A servo motor swings a robot arm through this pinion. The motor shaft is 16 mm across with a 5 mm key, and it points down. Measured up from the shaft's end, the mating gear's teeth run from 1 to 15 mm. That gear has module 1.5, 92 teeth and a pressure angle of 20°, with its axis 87 mm from the shaft's. Motor and pinion go in together through a 46 mm bore. The pinion carries 8.3 N m at peak, in both directions, and turns at up to 4,800 rpm in grease. It must not creep along the shaft. We build 3,000 a year.

The centre distance fixes the teeth: 2 × 87 / 1.5 − 92 = 24. Their tips measure 39 mm, so the pinion passes the 46 mm bore. The teeth are 16 mm wide and overlap the gear by 1 mm at each end, which takes up assembly error.

At peak the tooth force is 8.3 / 0.018 = 460 N, or about 65 MPa at the root. Strength is ample and wear decides, so the pinion is 16MnCr5, turned, hobbed and carburised, with the bore ground afterwards to run true.

A 31 mm hub carries on to a length of 28 mm. An M4 set screw in it, 22 mm from the end, presses on the key and stops creep without marking the shaft. Over the keyway the hub still has 5.2 mm of wall for that thread. The thread is covered during carburising, because a case would go right through its fine profile and leave it brittle. The hub is smaller than the teeth's root circle of 32.25 mm, so the hob runs out freely.

The model, in FreeCAD:

```python
"""S pinion."""

import math
import FreeCAD as App
import Part
from FreeCAD import Vector

LEAD_IN = 0.5
SHAFT, KEY = 16, 5
MODULE, TEETH, WIDTH = 1.5, 24, 16
BACKLASH = 0.06  # the teeth stay as hobbed and hardened, not ground or lapped
S_PINION_HUB, S_PINION_LENGTH, KEYWAY_DEPTH = 31, 28, 2.3  # keyway to DIN 6885
SET_SCREW, SET_SCREW_Z = 4, 22

ORIGIN, Z_AXIS = Vector(0, 0, 0), Vector(0, 0, 1)


def polar(r, angle, z=0):
    return Vector(r * math.cos(math.radians(angle)), r * math.sin(math.radians(angle)), z)


def turned(profile):
    """A profile of (radius, height), revolved about the z axis."""
    points = [Vector(r, 0, z) for r, z in profile]
    return Part.Face(Part.makePolygon(points + points[:1])).revolve(ORIGIN, Z_AXIS, 360)


def flank(module, teeth):
    """Radius and half tooth angle of an involute flank at the root, and at its foot, middle and tip."""
    pitch = module * teeth / 2
    base, root, tip = pitch * math.cos(math.radians(20)), pitch - 1.25 * module, pitch + module

    def involute(r):
        return math.tan(math.acos(base / r)) - math.acos(base / r)

    def half(r):
        return math.degrees((math.pi * module / 2 - BACKLASH) / (2 * pitch) + involute(pitch) - involute(max(r, base)))

    foot = max(base, root + 0.2 * module)
    return [(r, half(r)) for r in (root, foot, (foot + tip) / 2, tip)]


def tooth_gaps(module, teeth, width):
    """What the hob takes from a blank; a tooth stands on +x."""
    root, foot, middle, tip = flank(module, teeth)
    z = -1

    def at(point, side):
        return polar(point[0], side * (180 / teeth - point[1]), z)

    bottom = Part.makePolygon([at(foot, -1), at(root, -1), at(root, 1), at(foot, 1)])
    top = Part.makePolygon([at(tip, 1), Vector(tip[0] + module, 0, z), at(tip, -1)])
    gap = Part.Wire([
        *bottom.Edges,
        Part.Arc(at(foot, 1), at(middle, 1), at(tip, 1)).toShape(),
        *top.Edges,
        Part.Arc(at(tip, -1), at(middle, -1), at(foot, -1)).toShape(),
    ])
    tool = Part.Face(gap).extrude(Vector(0, 0, width + 2))
    return [tool.rotated(ORIGIN, Z_AXIS, (i + 0.5) * 360 / teeth) for i in range(teeth)]


tip_r, hub_r, bore_r = MODULE * (TEETH + 2) / 2, S_PINION_HUB / 2, SHAFT / 2
part = turned([
    (tip_r - LEAD_IN, 0),
    (tip_r, LEAD_IN),
    (tip_r, WIDTH - LEAD_IN),
    (tip_r - LEAD_IN, WIDTH),
    (hub_r, WIDTH),
    (hub_r, S_PINION_LENGTH - LEAD_IN),
    (hub_r - LEAD_IN, S_PINION_LENGTH),
    (bore_r + LEAD_IN, S_PINION_LENGTH),
    (bore_r, S_PINION_LENGTH - LEAD_IN),
    (bore_r, LEAD_IN),
    (bore_r + LEAD_IN, 0),
])
# The seam of the turned faces lies in a tooth gap and in the keyway, beside the set screw
part = part.rotated(ORIGIN, Z_AXIS, 10)

# Set screw, through the hub into the bore
depth = hub_r - bore_r + 2
part = part.cut(Part.makeCylinder(SET_SCREW / 2, depth + 1, Vector(hub_r - depth, 0, SET_SCREW_Z), Vector(1, 0, 0)))

part = part.cut(tooth_gaps(MODULE, TEETH, WIDTH))

# Keyway
part = part.cut(Part.makeBox(bore_r + KEYWAY_DEPTH, KEY, S_PINION_LENGTH, Vector(0, -KEY / 2, 0)))

result = part
Part.show(result)
```
